- Inner half of a holder that fixes a drone's two battery plugs to a rear leg, where the user can reach them.
- Datum: the bolt's axis where it meets the seat; x up the leg, y outward, z along the plugs.
- Seat: the flat side of a clamp block, 20 mm high. It is flat from z = -6.5 to 2.5 and curves away beyond. An M4 bolt runs through it along y, at half its height, and holds everything.
- Plugs: waists of 10.4 mm diameter and 18.2 mm length between shoulders of 12.5 mm, with axes at x = ±11, y = 7.5.
- An outer half meets this one at y = 7.5.
- The user pushes and pulls one plug at a time with up to 100 N along z. The holder must not turn on its bolt.
- Outdoors, 300 a year.

A single bolt lets a holder turn, and 100 N on a plug 11 mm from it makes 1.1 N m. So I give the part two lips, 2 mm deep and 20.2 mm apart, which reach over the top and bottom of the clamp block and stop it there.

The part is profiled from 6061 flat bar, 44 mm high and 18 mm along the plugs. That length fits between the plugs' shoulders with 0.2 mm to spare, so the shoulders take the push and pull and the waists need no tight grip.

Each waist lies in half of a 10.5 mm bore. The two halves therefore close metal to metal, and the bolt can be fully tightened without crushing the plugs.

The bolt hole is 4.5 mm and passes midway between the plugs, with 3.5 mm of metal to each bore.

The model, in build123d:

```python
"""Plug holder."""

from build123d import *

SLIP = 0.1
M4_CLEAR = 4.5
HANGER_CLAMP_H = 20
HOLDER = (15, 18, 44)
HOLDER_LIP = 2
PLUG_WAIST = 10.4
PLUG_PITCH = 22


def facing(point, way):
    """The place whose z points along way."""
    return Plane(point, z_dir=way).location


PLUG_SEATS = [(s * PLUG_PITCH / 2, HOLDER[0] / 2) for s in (1, -1)]


def holder_half(keep):
    """From the holder's seat on the hanger clamp: x up the leg, y outward, the plugs along z."""
    out, length, high = HOLDER
    with BuildPart(mode=Mode.PRIVATE) as half:
        with BuildSketch():
            with Locations((0, -HOLDER_LIP)):
                RectangleRounded(high, out + HOLDER_LIP, 4, align=(Align.CENTER, Align.MIN))
            with Locations(*PLUG_SEATS):
                Circle((PLUG_WAIST + SLIP) / 2, mode=Mode.SUBTRACT)
            split(bisect_by=Plane((0, out / 2, 0), z_dir=(0, 1, 0)), keep=keep)
        extrude(amount=length / 2, both=True)
        with Locations(facing((0, 0, 0), (0, 1, 0))):
            Cylinder(M4_CLEAR / 2, 2 * out, mode=Mode.SUBTRACT)
    return half.part


with BuildPart() as holder:
    add(holder_half(Keep.BOTTOM))
    Box(HANGER_CLAMP_H + 2 * SLIP, HOLDER_LIP, HOLDER[1], align=(Align.CENTER, Align.MAX, Align.CENTER), mode=Mode.SUBTRACT)

result = holder.part
```
